Pin for the tilt hinge of a fan duct, one on each side of the hull, 24 a year. Measure from the inboard end of the hull's boss, which has a reamed 30 mm bore 60 mm long. A 9 mm hole enters the boss from one side, 48 mm from that end, for an M8 screw. Inboard, the duct's lug swings on the pin in a 30 mm bronze bush, from 3.4 mm to 23 mm off the boss. The lug loads the pin with up to 10 kN, centred 15 mm off the boss, and swings through 40 degrees. Pressing the bush into the lug closes its bore slightly. The pin goes in from outboard after the duct has been lowered into place, in wet and dirty surroundings.

With 10 kN at 15 mm from the boss, a 30 mm pin bends with about 60 MPa. C45 carries that easily and gives the bronze a firm surface to run on; zinc plating keeps rust off the rest of the pin. Inside the bush the bronze soon rubs the zinc away, and there only grease keeps rust out.

The pin is turned to 29.85 mm, so that some play is left once the bush has closed up. It is 88 mm long: 26 mm inboard, which passes the bush by 3, and 62 outboard, which leaves 2 mm standing out of the boss. Both ends are chamfered by 1 mm to find the bores.

An M8 thread runs straight across it, 48 mm from the datum. The screw through the boss then stops the pin from turning or creeping, so the wear falls on the bush and not on the boss. Taking out that one screw and the grease nipple frees it.

The pin also brings the bush its grease. With a solid pin none could get in, and phosphor bronze that runs dry in wet and dirt wears fast and may seize. An M8 x 1 thread, 10 mm deep in the inboard end, takes an angled grease nipple, which is screwed in once the pin is in place. From there a 5 mm hole runs on along the axis to a 4 mm hole right across the pin, 13 mm off the boss, in the middle of the bush. Whichever side the load presses, one of its two mouths stays free. Grease is pumped in until it comes out clean at the bush's ends, and takes the dirt with it.

The drillings stop 10 mm short of the boss, where the pin bends most. At the cross-hole it bends with less than 15 MPa, and even three times that at the hole's edge is little for C45.

The model, in CadQuery:

```python
"""Hinge pin."""

import cadquery as cq

BUSH_PLAY = 0.15
HINGE_PIN = 30

pin = (
    cq.Workplane("XY", origin=(0, 0, -26))
    .circle((HINGE_PIN - BUSH_PLAY) / 2)
    .extrude(26 + 62)
    .faces("|Z")
    .edges()
    .chamfer(1)
)
pin = pin.cut(cq.Workplane("YZ", origin=(0, 0, 48)).circle(8 / 2).extrude(20, both=True))
pin = pin.cut(cq.Workplane("XY", origin=(0, 0, -26)).circle(8 / 2).extrude(10))  # M8 x 1 for a grease nipple
pin = pin.cut(cq.Workplane("XY", origin=(0, 0, -26)).circle(5 / 2).extrude(16))
# lets the grease out in the middle of the bush
pin = pin.cut(cq.Workplane("YZ", origin=(0, 0, -13)).circle(4 / 2).extrude(20, both=True))

result = pin
```
